This member grips the inner end of a rover's suspension arm and is itself clamped between two upright plates. Stations run along the arm from the point square to the suspension's pivot; heights are from the arm's centreline.

- Arm: square tube, 40 mm, with sharp corners, starting at station -18.
- M5 bolts through plates, member and tube: stations -8 and 92, 12 mm up.
- M5 bolts through plates and member only, below the tube: stations -7 and 98, 26 mm down.
- One M5 bolt through member and tube: station 134, on the centreline.
- Room: start no earlier than station -19, where the opposite arm's member begins, and reach no lower than 37 mm, where the pivot's hub lies.
- Load at station 134: 31 N m in the plates' plane, 42 N m across it; or 79 N m in that plane alone.
- Outdoors, in dust. Yearly need: 8.

The tube has to be held on both sides and handed over to two plates, which a channel open at the bottom does in one piece. I bend it from 2.28 mm 5052-H32, an alloy that takes a tight bend. It is 181 mm long with legs 57 mm deep, which reach below the tube to the lower bolts and end 5 mm above the hub.

The inside is 40.2 mm wide. The tube's top lies 2.7 mm below the web, because its sharp corners would otherwise foul the 2.3 mm bend radius. A gap of 1.7 mm is not quite enough: the corners clear the bend by 0.03 mm with the tube in the middle, but overlap it by 0.07 mm when the tube is pressed against a leg. With 2.7 mm they lie below the whole bend, wherever the tube sits between the legs.

Even if the channel carried the worst of these moments without the tube, its section would see only about 24 MPa. All holes are drilled through both legs in line after bending. Holes cut in the flat would shift with the bend, and a bolt across the 45 mm could bind.

The model, in CadQuery:

```python
"""Arm channel.

x is the station along the arm. z = 0 is the top of the web, 25 mm above the arm's centreline.
CHANNEL_TOP, ARM_N and the second number of each bolt are heights from the pivot, square to the arm.
"""

import cadquery as cq

CLEAR = {3: 3.4, 4: 4.5, 5: 5.5, 6: 6.6}
CHANNEL_H, CHANNEL_WALL, CHANNEL_TOP = 57, 2.28, 90  # the tube's sharp corners stay below the bend
ARM_W = 40
ARM_START = -18
CHANNEL_END = 163
ARM_SLOT = ARM_W + 0.2
CHANNEL_W = ARM_SLOT + 2 * CHANNEL_WALL
ARM_N = 65
ARM_BOLTS, SPACER_BOLTS, MOUTH_BOLT = [(-8, 77), (92, 77)], [(-7, 39), (98, 39)], (134, ARM_N)
CHANNEL_SCREWS = [(s, n - CHANNEL_TOP) for s, n in (*ARM_BOLTS, *SPACER_BOLTS, MOUTH_BOLT)]

slot = (
    cq.Workplane("YZ", origin=(ARM_START, 0, 0))
    .center(0, -CHANNEL_WALL - CHANNEL_H / 2)
    .rect(ARM_SLOT, CHANNEL_H)
    .extrude(CHANNEL_END - ARM_START)
    .edges("|X and >Z")
    .fillet(CHANNEL_WALL)
)
screws = (
    cq.Workplane("XZ")
    .pushPoints(CHANNEL_SCREWS)
    .circle(CLEAR[5] / 2)
    .extrude(CHANNEL_W, both=True)
)
channel = (
    cq.Workplane("YZ", origin=(ARM_START, 0, 0))
    .center(0, -CHANNEL_H / 2)
    .rect(CHANNEL_W, CHANNEL_H)
    .extrude(CHANNEL_END - ARM_START)
    .edges("|X and >Z")
    .fillet(2 * CHANNEL_WALL)
    .cut(slot)
    .cut(screws)
)

result = channel
```
